- The owner turns this by hand, under a lid, to set a robotic mower's cutting height: about 13 turns from end to end.
- Datum: the screw's axis; z = 0 is 0.2 mm above a fixed 18 mm neck.
- Screw end: 10 mm round up to z = 5.5, then a hexagon, 8 mm across flats, up to z = 13.5, with an M4 thread in its end.
- It must come off with one hand tool, for service.
- Room: 28 mm radius, because a moving collar surrounds it; 20 mm height under the lid.
- Load: 60 N from the fingers at about 17 mm radius, against the end stop.
- The screw, and the cutter on it, hang from the knob: about 1 kg, or 10 N. The knob's foot lands on the neck, round a 13.3 mm recess.
- Damp, some sun when the lid is open.
- 20,000 a year.

Fingers have to reach down between knob and collar, so I keep the knob to about 35 mm across, well inside the 28 mm radius. Six lobes, nearly 4 mm deep, give wet fingers a hold.

- It is a hollow ASA moulding, 16 mm high, with a 2.5 mm top and 2 mm side walls. ASA takes colour and sunlight without paint.
- A hexagonal socket, 7.5 mm deep, drives the screw. At 60 N x 17 mm = 1 N m, an even pressure on the loaded halves of its six flats is 1020 / (6 x 7.5 x 2.31² / 2) = 8.5 MPa.
- The socket is 0.3 mm wider than the hexagon at its mouth and tapers, so it slides on easily and releases from the mould.
- One M4 screw through the top holds the knob axially, takes the 10 N of screw and cutter, and carries no torque.
- Before the M4 screw is taken out, the mower must stand on its wheels, set to its lowest cut: there the cutter comes to rest 1 mm lower. From the highest cut, screw and cutter can drop 27 mm, and the screw's end, which stands less than 14 mm out of the neck, is then out of reach. The service instructions must say so.
- Below the socket, a 10.35 mm bore centres the knob on the round neck.

CAD program (FreeCAD, mm):

```python
"""Height knob. ."""

import math
import FreeCAD as App
import Part
from FreeCAD import Vector

SKIN = 2.5  # thickness of the knob's top
DRAFT = 1
SKIN_COVE = SKIN / 2
KNOB_H = 16
KNOB_D = 36
KNOB_HEX = (8, 8)


def slope(angle):
    return math.tan(math.radians(angle))


def mitre(before, after):
    """How a corner moves when both its faces move 1 along their normals."""
    return (before + after) * (1 / (1 + before.dot(after)))


def outline(points, z=0, grow=0):
    """A closed wire through corners (x, y, radius), moved outward by grow."""
    corners = [Vector(p[0], p[1], z) for p in points]
    hand = math.copysign(1, sum(a.cross(b).z for a, b in zip(corners, corners[1:] + corners[:1])))
    spots = []
    for i, p in enumerate(corners):
        into, out = (p - corners[i - 1]).normalize(), (corners[(i + 1) % len(corners)] - p).normalize()
        p = p + mitre(Vector(into.y, -into.x, 0), Vector(out.y, -out.x, 0)) * (hand * grow)
        if len(points[i]) < 3:
            spots.append([p])
            continue
        radius = max(points[i][2] + grow * math.copysign(1, into.cross(out).z) * hand, 0.3)
        half = math.acos(into.dot(out)) / 2
        reach = radius * math.tan(half)
        spots.append([p - into * reach, p + (out - into).normalize() * (radius * (1 / math.cos(half) - 1)), p + out * reach])
    edges = []
    for spot, following in zip(spots, spots[1:] + spots[:1]):
        if len(spot) > 1:
            edges.append(Part.Arc(*spot).toShape())
        edges.append(Part.LineSegment(spot[-1], following[0]).toShape())
    return Part.Wire(edges)


def prism(points, z0, z1, grow=0, draft=DRAFT):
    """The outline at z0, narrowing toward z1."""
    return Part.makeLoft([outline(points, z0, grow), outline(points, z1, grow - abs(z1 - z0) * slope(draft))], True, True)


def peg(d, z0, z1, draft=DRAFT):
    """A boss or a hole: d across at z0, narrowing toward z1."""
    base, axis, height = Vector(0, 0, z0), Vector(0, 0, z1 - z0), abs(z1 - z0)
    if not draft:
        return Part.makeCylinder(d / 2, height, base, axis)
    return Part.makeCone(d / 2, d / 2 - height * slope(draft), height, base, axis)


def capped(solid, radius):
    """The solid, with the edges of its top rounded."""
    top = max(solid.Faces, key=lambda face: face.CenterOfMass.z)
    return solid.makeFillet(radius, top.Edges)


def inside_corners(part, z):
    """The sharp inside corners that lie at that level."""
    return [edge for edge in part.Edges if abs(edge.CenterOfMass.z - z) < 0.01]


def ring(r, count, start=0):
    return [(r * math.cos(math.radians(start + k * 360 / count)), r * math.sin(math.radians(start + k * 360 / count))) for k in range(count)]


plan = [(*ring(KNOB_D / 2 + (1.5 if k % 2 else -4.5), 12)[k], 4 if k % 2 else 3) for k in range(12)]
knob = capped(prism(plan, 0, KNOB_H), SKIN_COVE + 2)
knob = knob.cut(prism(plan, -1, KNOB_H - SKIN, -2))
knob = knob.fuse(peg(15.6, KNOB_H - 1, 0)).removeSplitter()
knob = knob.makeFillet(SKIN_COVE, inside_corners(knob, KNOB_H - SKIN))
neck = KNOB_H - SKIN - KNOB_HEX[1] + 0.5
for hole in (
    peg(10.35, 0, neck, 0.6),
    peg(11.2, 0, 0.6, 45),
    prism(ring(KNOB_HEX[0] / math.sqrt(3), 6), neck, KNOB_H - SKIN, 0.15, 0.6),
    peg(4.5, 0, KNOB_H, 0),
):
    knob = knob.cut(hole)

result = knob.removeSplitter()
Part.show(result)
```
